Along each side of a riding field machine runs a rail from which a boarding step hangs. It is fixed with two M8 bolts, 335 mm apart, to flat plates on the frame. Each bolt runs in a steel sleeve, 18 mm in diameter and 36 mm long, which is welded through the rail. From the rear bolt, with forward positive, the step's two legs, 22 mm tubes, are welded underneath at -65 and +286 mm, and a 12 mm marker rod lies under it from +325 to +390 mm. A plastic plug closes the rail's front end. Boarding puts 1.5 kN on the step, half on each leg. Mud and boots are constant; 400 are made each year.

The worst place is the rear bolt, where a leg hangs 65 mm behind it: 750 x 65 = 49 N m. A 32 x 2 mm round tube in S235 takes this and leaves no sharp edge along the machine's side.

Two 18.2 mm holes go right through, 335 mm apart, for the sleeves. At 18 mm, the sleeves' own size, they would leave no play to slide the sleeves in. Both holes are level, so they take metal near the neutral axis, where it does least. Even without counting the welded sleeve, about 1,190 mm3 of section modulus remain, and the stress is 41 MPa. The sleeves stand 2 mm out of the tube on each side, so the bolts clamp solid steel and don't flatten it.

The tube is sawn to 470 mm, from 80 mm behind the rear bolt to the end of the marker rod's lap. A jig sets both holes in line.

The rear leg sets where the tube ends. Sawn off 70 mm behind the rear bolt, the tube would leave this leg standing about 5 mm beyond its end, where it can't be welded all round; the further 10 mm make room for the weld. Both ends are deburred with a 0.5 mm chamfer, inside and out. The rear one would lie open to mud and boots, so it needs a plug like the front one's, pressed in after welding and painting. The machine's parts list still has only the front plug, and must get a second one for each rail.

CAD program (OpenSCAD, mm):

```openscad
// Footboard tube. z runs forward from its rear end, so the rear bolt lies at z = 80; x runs across the machine, along the bolts.
// The sleeves have 0.2 of play in their holes; each end takes a plug.

$fn = 96;

BEARER_X = [815, 1150];
FOOTBOARD_X = [735, 1205];  // its rear end leaves room to weld the step's leg all round
FOOTBOARD_D = 32;
FOOTBOARD_SLEEVE_D = 18;

length = FOOTBOARD_X[1] - FOOTBOARD_X[0];
bore = FOOTBOARD_D - 4;
lead = 0.5;

// A round tube along z; both ends are chamfered by lead, inside and outside.
module turned(d, bore, length, lead) {
    rotate_extrude()
        polygon([
            [d / 2 - lead, 0],
            [d / 2, lead],
            [d / 2, length - lead],
            [d / 2 - lead, length],
            [bore / 2 + lead, length],
            [bore / 2, length - lead],
            [bore / 2, lead],
            [bore / 2 + lead, 0]
        ]);
}

// A hole along x through a round piece; here it takes a bolt's sleeve.
module cross_hole(d, z) {
    translate([0, 0, z])
        rotate([0, 90, 0])
            cylinder(d = d, h = 240, center = true);
}

module footboard_tube() {
    difference() {
        turned(FOOTBOARD_D, bore, length, lead);
        for (x = BEARER_X)
            cross_hole(FOOTBOARD_SLEEVE_D + 0.2, x - FOOTBOARD_X[0]);
    }
}

footboard_tube();
```
